Job: carry the weight of a robot's brush head at a height that the user can set. One pin sits on each of the head's two arms and lands on a jaw of the chassis bracket.

Take the arm's inner face as datum. The arm is 4 mm thick and has a slot 6.2 mm wide, in which the pin is shifted and clamped by an M6 screw from outside, with a 1.6 mm washer. The bracket, also 4 mm thick, lies from 5 to 9 mm inboard. Its jaw will be cut to suit your pin. The pin's axis is 26 mm from the head's pivot, and the bracket's throat comes to 17 mm from that pivot.

Each pin bears 380 N across its axis and must not slip along the slot. Rain, spray and grit reach it. 600 a year.

A round pin meets the jaw the same way at every setting and however it is turned, so this is a turned piece with two flats: 12 mm in diameter and 9 mm long. The length spans the 5 mm gap and the bracket's full thickness. The radius leaves at least 26 − 6 − 17 = 3 mm to the throat.

An M6 thread runs right through. A 12 mm screw passes washer and arm and still has 6.4 mm in the pin. Clamped at 6 kN, with a friction of 0.15 on both sides of the arm, the pin slips at 1,800 N, almost five times its load.

The flats are there to hold the pin by. Only friction on the arm would keep a plain one from turning with the screw, so it might neither clamp fully nor come loose when the user resets the height. They are 10 mm across and lie from 1 to 4.5 mm from the arm, for a 3 mm thick spanner in the gap. The jaw begins at 5 mm, and still meets the full round.

The load acts 7 mm from the arm. Bending is 380 × 7 = 2.7 N m, which gives 17 MPa in the tapped section. Where the flats begin, 1 mm out, 380 × 6 = 2.3 N m gives at most 18 MPa, however the pin is turned. Stainless 303 suits the wet and turns and taps freely; nothing is welded here.

The model, in build123d:

```python
"""Stop pin."""

from functools import cache
from build123d import *

PITCH = {3: 0.5, 4: 0.7, 5: 0.8, 6: 1, 8: 1.25}
SLEEVE_D = 12
SLEEVE_L = 9
STOP_FLATS = (10, 1, 4.5)  # width across, start and end from the arm; a spanner 3 thick holds the pin here
Z = Vector(0, 0, 1)


def drilled(at, along, d, depth, **more):
    return {"at": tuple(at), "along": tuple(along), "d": d, "depth": depth, **more}


def tapped(at, along, size, length, through=False):
    depth = length if through else length + 3 * PITCH[size]
    return drilled(at, along, round(size - PITCH[size] + 0.01, 1), round(depth, 1), tap=size, tap_depth=length)


def revolved(section):
    return Solid.revolve(Face(Wire.make_polygon([(r, 0, z) for r, z in section])), 360, Axis.Z)


def cut_holes(table):
    """Drilled, reamed, tapped and countersunk holes from a table; a blind one ends in the drill's point."""
    for h in table:
        r, depth = h.get("ream", h["d"]) / 2, h["depth"]
        side = [(r, 0), (r, depth)]
        if "tap" in h:
            side = [(h["tap"] / 2, 0), (h["tap"] / 2, h["tap_depth"])] + [(r, h["tap_depth"]), (r, depth)] * (depth > h["tap_depth"])
        if "countersink" in h:
            side = [(h["countersink"] / 2, 0), (r, h["countersink"] / 2 - r), (r, depth)]
        add(Plane(h["at"], z_dir=h["along"]).location * revolved([(0, 0), *side, (0, depth + 0.6 * r)]), mode=Mode.SUBTRACT)


def stepped(z, *steps, edge=0.5, bore=False):
    """The (radius, z) line of a shaft, or of a bore, from steps (diameter, length); every outer corner has a lead-in."""
    way, line = -1 if bore else 1, []
    for k, (d, length) in enumerate(steps):
        r = d / 2
        free = [not 0 <= j < len(steps) or way * (d - steps[j][0]) > 2 * edge for j in (k - 1, k + 1)]
        line += [(r - way * edge, z), (r, z + edge)] if free[0] else [(r, z)]
        z += length
        line += [(r, z - edge), (r - way * edge, z)] if free[1] else [(r, z)]
    return line


def turned(outer, inner=None, mode=Mode.ADD):
    """A round body between an outer and an inner (radius, z) line."""
    inner = inner or [(0, outer[0][1]), (0, outer[-1][1])]
    add(revolved(outer + inner[::-1]), mode=mode)


STOP_SLEEVE = (stepped(0, (SLEEVE_D, SLEEVE_L), edge=0.3), stepped(0, (6.2, SLEEVE_L), edge=0.3, bore=True))
STOP_PIN, STOP_PIN_HOLES = STOP_SLEEVE[:1], [tapped((0, 0, SLEEVE_L), -Z, 6, SLEEVE_L, True)]


def make_round(lines, holes=(), groove=None):
    with BuildPart() as piece:
        turned(*lines)
        if groove:
            (r, z0, z1), outside = groove, max(p[0] for p in lines[0]) + 1
            turned([(outside, z0), (outside, z1)], [(r, z0), (r, z1)], mode=Mode.SUBTRACT)
        if holes:
            cut_holes(holes)
    return piece.part


@cache
def make_stop_pin():
    """Its flats lie in the gap between arm and bracket; the jaw meets the full round beyond them."""
    across, z0, z1 = STOP_FLATS
    with BuildPart() as pin:
        add(make_round(STOP_PIN, STOP_PIN_HOLES))
        with Locations([(0, s * (across + SLEEVE_D) / 2, (z0 + z1) / 2) for s in (1, -1)]):
            Box(SLEEVE_D, SLEEVE_D, z1 - z0, mode=Mode.SUBTRACT)
    return pin.part


result = make_stop_pin()
```
